In a refrigerated centrifuge the motor reaches up through a 170 mm hole in the chamber's floor, and this part must close the gap round it against condensate, spills and damp air while the motor sways on rubber mounts. Heights count from the chamber's floor: the motor is 110 mm across up to 25 mm and has a still spigot, 76 mm across, from there to 35 mm; a flat clamping ring, 176 to 212 mm across, is set 2.4 mm above the floor by six M4 screws at 97 mm radius; and four buckets, 105 mm across, hang 128 mm from the axis with their undersides at 24 mm. Surfaces are wiped with 70% ethanol and run at anything from −20 to 40 °C, and 1,200 pieces a year are needed.

The cover has to seal at a fixed floor and at a moving motor, so it is a soft hood, compression moulded in EPDM, which stands water and ethanol and stays flexible in the cold.

Its brim is 3 mm thick. The clamping ring presses it to 2.4 mm, a fifth, and its 4 mm holes close round the M4 screws. At the top a neck of 72 mm bore and 2.5 mm wall sits on the 76 mm spigot by its own stretch, over about 5 mm of height. The stretch is 5.6%, which in rubber of about 4 MPa modulus presses the whole neck on with some 17 N, enough for a cuff without a clamp; a moulded bore 0.5 mm too wide costs an eighth of that. A 75 mm bore would be too weak for a swaying motor: it stretches by only 1.3% and presses with some 4 N, which the same moulding error halves.

Between the two the wall is only about 2 mm thick and gives way as the motor sways. It stays 3 to 4 mm above the motor's top and about 10 mm from its side.

The side slopes inward from the 170 mm hole to about 126 mm across at the roof. A straight side would run into the hanging buckets; the slope keeps 13 mm from them. It also sheds water away from the spigot.

The model, in CadQuery:

```python
"""Motor cover."""

import cadquery as cq

BOWL_FLOOR = 165
BOWL_HOLE = 170
COVER_SCREW_R = 97
COVER_BRIM_T = 3
COVER_RING_W = 18
MOTOR_D = 110
MOTOR_TOP = 190
SPIGOT_D = 76
SPIGOT_TOP = 200


def outline(*corners):
    """A closed outline; a corner's third number is its radius."""
    points = [c[:2] for c in corners]
    shape = cq.Sketch().polygon(points + points[:1])
    for x, y, radius in (c for c in corners if len(c) == 3):
        shape = shape.vertices(cq.selectors.NearestToPointSelector((x, y, 0))).fillet(radius).reset()
    return shape


def turned(*corners):
    """A solid of revolution about z from its half section (r, z)."""
    return cq.Workplane("XZ").placeSketch(outline(*corners)).revolve(360, (0, 0, 0), (0, 1, 0))


r, foot, brim, neck = MOTOR_D / 2 + 7, BOWL_HOLE / 2, COVER_SCREW_R + COVER_RING_W / 2, SPIGOT_D / 2 - 2  # the neck grips by its stretch
roof, top = MOTOR_TOP + 3 - BOWL_FLOOR, SPIGOT_TOP - BOWL_FLOOR
cover = turned((brim, 0), (brim, COVER_BRIM_T), (foot, COVER_BRIM_T, 3), (r + 1, roof + 2, 7), (neck + 2.5, roof + 3, 1.5), (neck + 2.5, top), (neck, top),
               (neck, roof + 1, 1), (r, roof, 5), (foot, 0, 3))
screws = cq.Workplane("XY").polarArray(COVER_SCREW_R, 0, 360, 6).circle(4 / 2).extrude(COVER_BRIM_T)
cover = cover.cut(screws)  # they seal on the screws

result = cover
```
